Two runners carry a spraying drone on stubble and farm tracks, which makes 2,000 a year. Each is gripped by two cast clamps of 18 mm bore, 30 mm wide and centred 64 mm in front of and behind its middle. Soft foam sleeves, 97 mm long with a 17 mm bore, are pushed on at the middle and at both ends as feet. The support should reach at least 220 mm each way from the middle so that the machine doesn't tip. In a nose-first landing one front foot takes 400 N upward.

The worst case is the overhang. The front foot's centre lies about 120 mm beyond the clamp's edge, so 400 N bends the runner with 48 N m. A tube of 18 x 1 mm has a section modulus of 215 mm³, which gives about 220 MPa. That is too near the yield of 6061-T6 for a part that gets knocked daily. 7075-T6 has roughly twice the strength at the same weight, so I keep the thin wall and change the alloy.

The length is 494 mm, or 247 mm each way. This gives the end sleeves their full seat and passes the tipping limit.

No holes are needed: the clamps grip by friction and the foam is stretched on. The part is therefore sawn tube with nothing drilled, anodised against wet soil and spray.

The part in FreeCAD (millimetres):

```python
"""Skid."""

import FreeCAD as App
import Part
from FreeCAD import Vector

TUBE_WALL = 1
SKID_D = 18
SKID_L = 494


def tube(d, wall, start, end):
    """A tube along the y axis."""
    base = Vector(0, start, 0)
    axis = Vector(0, 1, 0)
    outer = Part.makeCylinder(d / 2, end - start, base, axis)
    inner = Part.makeCylinder(d / 2 - wall, end - start, base, axis)
    return outer.cut(inner)


skid = tube(SKID_D, TUBE_WALL, -SKID_L / 2, SKID_L / 2)

result = skid
Part.show(result)
```
